The hand remote of a pool cleaner needs the rear half of its case, 6,000 a year. Take the joint with the front half as datum, z toward the keys, and the case's middle as x and y zero. The front is ABS, 108 mm long and 37 to 38 mm wide, with 2 mm walls and a rebate inside its edge, 1 mm wide and 1.1 deep. It has screw bosses for 2.2 × 6.5 mm screws at y 46 and -44. A circuit board, 101 × 31 × 1 mm, lies between the halves with its underside at z -0.6; radio parts on that side need 4 mm of room. Six keys sit between y 3 and 35, within 10 mm of the middle, and thumbs press them with about 10 N. The whole case may be 14 mm thick. It gets splashed and dropped on the pool's deck.

Thumb pressure would bend a 1 mm board that is held only near its ends. Four thin posts therefore rise to its underside at x ±12.5, y 1 and 27, around the keys, and leave the middle free for the radio parts.

ABS matches the front half and takes knocks. The shell is 7 mm deep with 2 mm walls and rounded edges, which leaves 4.4 mm under the board.

A lip 1 mm high enters the front's rebate. It lines up the halves and puts a step in the way of splashes, though it is no seal.

Two bosses, 7.6 mm across, carry the board at the screws. Each is recessed 4.8 mm wide from the back, so the head sits 1.1 mm under the board and a short 6.5 mm screw passes through the board into the front. The gate is on one end of the case, just below the joint.

CAD program (build123d, mm):

```python
"""Remote back."""

import math
from build123d import *

UP = (Align.CENTER, Align.CENTER, Align.MIN)
BOTH = (1, -1)
DRAFT = 1
RIB_DRAFT = 0.6
REMOTE_L = 108
REMOTE_W = 38
REMOTE_T = 14
REMOTE_WALL = 2
KEY_POSTS_Y = (1, 27)
REMOTE_SCREWS_Y = (46, -44)
REMOTE_BOARD_Z = 6.4


def slope(degrees):
    return math.tan(math.radians(degrees))


def post(d, height, draft=RIB_DRAFT, mode=Mode.ADD):
    """A round boss, or a core pin, of diameter d at its foot; a negative height hangs down."""
    return Cone(d / 2, d / 2 - abs(height) * slope(draft), abs(height), rotation=(180 * (height < 0), 0, 0), align=UP, mode=mode)


def bore(d, depth):
    """A plain hole; a negative depth goes down."""
    return Cylinder(d / 2, abs(depth), rotation=(180 * (depth < 0), 0, 0), align=UP, mode=Mode.SUBTRACT)


def at(points, z):
    return Locations(*[(x, y, z) for x, y in points])


def band(circles):
    """A band laid counter-clockwise round circles (x, y, r); one with a negative r presses on its back.
    Gives for each circle the angles at which the band arrives and which it wraps, and the straight run to the next."""
    pairs = [(b[0] - a[0], b[1] - a[1], a[2] - b[2]) for a, b in zip(circles, circles[1:] + circles[:1])]
    leaves = [math.atan2(dy, dx) - math.acos(dr / math.hypot(dx, dy)) for dx, dy, dr in pairs]
    return [(leaves[k - 1], (leaves[k] - leaves[k - 1]) % math.tau - math.tau * (circles[k][2] < 0), math.sqrt(dx**2 + dy**2 - dr**2)) for k, (dx, dy, dr) in enumerate(pairs)]


def tangents(circles, grow=0):
    """The edges of a band, grown outward."""
    on = lambda c, a: (c[0] + (c[2] + grow) * math.cos(a), c[1] + (c[2] + grow) * math.sin(a))
    edges = []
    for circle, ahead, (arrives, wrap, _) in zip(circles, circles[1:] + circles[:1], band(circles)):
        edges.append(Edge.make_three_point_arc(on(circle, arrives), on(circle, arrives + wrap / 2), on(circle, arrives + wrap)))
        edges.append(Edge.make_line(on(circle, arrives + wrap), on(ahead, arrives + wrap)))
    return edges


def loop(circles, grow=0):
    return Face(Wire(tangents(circles, grow)))


def remote_outline(inset):
    half, end = REMOTE_W / 2, REMOTE_L / 2
    return loop([(half - 11.5, 11 - end, 11), (half - 11, end - 11, 11), (11 - half, end - 11, 11), (11.5 - half, 11 - end, 11)], -inset)


def remote_half(way):
    """A half of the case, from the joint at z = 0 up (1) or down (-1)."""
    with BuildPart() as half:
        for inset, mode in ((0, Mode.ADD), (REMOTE_WALL, Mode.SUBTRACT)):
            with BuildPart(mode=Mode.PRIVATE) as body:
                with BuildSketch():
                    add(remote_outline(inset))
                extrude(amount=way * (REMOTE_T / 2 - inset), taper=2)
                fillet(body.edges().group_by(Axis.Z)[-1 if way > 0 else 0], 2.8 - inset)
            add(body.part, mode=mode)
    return half.part


screws, board = [(0, y) for y in REMOTE_SCREWS_Y], REMOTE_BOARD_Z - REMOTE_T / 2
with BuildPart() as back:
    add(remote_half(-1))
    with BuildSketch():  # lip inside the front half
        add(remote_outline(REMOTE_WALL / 2 + 0.05))
        add(remote_outline(REMOTE_WALL), mode=Mode.SUBTRACT)
    extrude(amount=1)
    with at([(12.5 * s, y) for s in BOTH for y in KEY_POSTS_Y], board):  # they back the board behind the keys
        post(2.6, 1 - REMOTE_T / 2 - board, -DRAFT)
    with at(screws, board):
        post(7.6, 1 - REMOTE_T / 2 - board, -DRAFT)
        bore(2.5, -2)
    with at(screws, board - 1.1):
        post(4.8, -REMOTE_T / 2, -DRAFT, Mode.SUBTRACT)

result = back.part
```
